This piece closes the top of a drone's electronics bay and carries two radio units beneath it. From the aircraft's centre, x forward, it rests on eight 6 mm pillars with M3 threads at x = -88, y = ±13.5; x = ±38, y = ±19; and x = 101, y = ±22. The units hang at x = -65.5 and 69.5, each by four M2 screws on a 25.5 mm square, and weigh up to 42 g. A 0.85 kg load, centred near x = -40, stands on tubes over the front four pillars and is stopped at 12 g in landing. Removable side covers reach up to y = ±24.3 from x = -62 to 94, and a tail shell narrows round the rear end, to a flat top of y = ±18 at x = -98. The yearly need is 150, outdoors.

The heavy load goes straight through the tubes and their bolts into the pillars. At 12 g, 0.85 kg is 100 N, centred 78 mm behind the tubes at x = 38, so it presses those two pillars with about 112 N each and pulls the front two with about 62 N. The sheet between is only squeezed. The deck's own work is to tie eight pillar tops together and hold two light units, so 3 mm carbon-epoxy sheet is enough, routed to outline with plain holes of 3.4 and 2.4 mm.

The outline follows the neighbours. Along the covers the half width is 24, which leaves them 0.3 mm of play. At the front pillars a hole at y = 22 would leave only 0.3 mm of edge there, so from x = 96.5, past the covers' upper rims, the deck widens to 29. Behind x = -62 it tapers to 18 to fit inside the tail.

The model, in build123d:

```python
"""Top deck."""

from build123d import *

CUT = Mode.SUBTRACT
SIDES = (1, -1)
M2_FREE = 2.4
M3_FREE = 3.4
PLATE_T = 3
DECK_HALF = 24
DECK_X = (-94, 112)
COVER_X = (-62, 94)
TAIL_POST, REAR_POST, MIDDLE_POST, FRONT_POST = (-88, 13.5), (-38, 19), (38, 19), (101, 22)
UNIT_HOLES = 25.5
AIR_UNIT_X = -65.5
PROCESSOR_X = 69.5
TAIL = [(-62, 30, 0, 48, 5), (-98, 21, 0, 48, 3), (-112, 17, 4, 38, 2), (-128, 15, 14, 27, 1), (-246, 15, 14, 27, 1)]  # x, half width, underside, top, bevel
RISER_HALF = 27


def both(*points):
    """Each point and its mirror image across the centre line."""
    return [(x, side * y) for x, y in points for side in SIDES]


def grid(dx, dy, x=0):
    return both((x - dx / 2, dy / 2), (x + dx / 2, dy / 2))


def mirrored(half):
    """A closed outline from its half on the +y side."""
    return half + [(c[0], -c[1], *c[2:]) for c in reversed(half) if c[1]]


def outline(corners, radius=0):
    """A sketch through corners (u, v) or (u, v, radius)."""
    with BuildSketch() as sketch:
        Polygon(*[c[:2] for c in corners], align=None)
        for c in corners:
            if r := c[2] if len(c) > 2 else radius:
                fillet(sketch.vertices().sort_by_distance((*c[:2], 0))[0], r)
    return sketch.sketch


def prism(axis, sketch, span, mode=Mode.ADD):
    """Extrudes a sketch over a span of x (sketch in y, z), y (in x, z) or z (in x, y)."""
    low, high = sorted(span)
    plane = {"x": Plane.YZ.offset(low), "y": Plane.XZ.offset(-high), "z": Plane.XY.offset(low)}[axis]
    extrude(plane * sketch, high - low, dir=plane.z_dir, mode=mode)


def circles(d, points):
    with BuildSketch() as sketch:
        with Locations(*points):
            Circle(d / 2)
    return sketch.sketch


def rounds(axis, d, points, span, mode=Mode.ADD):
    """Round bosses along an axis."""
    prism(axis, circles(d, points), span, mode)


def holes(axis, d, points, span):
    rounds(axis, d, points, span, CUT)


POSTS = both(TAIL_POST, REAR_POST, MIDDLE_POST, FRONT_POST)
UNIT_SCREWS = grid(UNIT_HOLES, UNIT_HOLES, AIR_UNIT_X) + grid(UNIT_HOLES, UNIT_HOLES, PROCESSOR_X)


def deck_outline(grow=0):
    rear = TAIL[1][1] - TAIL[1][4]
    return outline(mirrored([(DECK_X[0] - grow, rear + grow, 3), (COVER_X[0], DECK_HALF + grow, 10), (COVER_X[1] + 2.5, DECK_HALF + grow, 2),
                             (COVER_X[1] + 2.5, RISER_HALF + 2, 2), (DECK_X[1], RISER_HALF + 2, 3)]))


with BuildPart() as piece:
    prism("z", deck_outline(), (0, PLATE_T))
    holes("z", M3_FREE, POSTS, (0, PLATE_T))
    holes("z", M2_FREE, UNIT_SCREWS, (0, PLATE_T))

result = piece.part
```
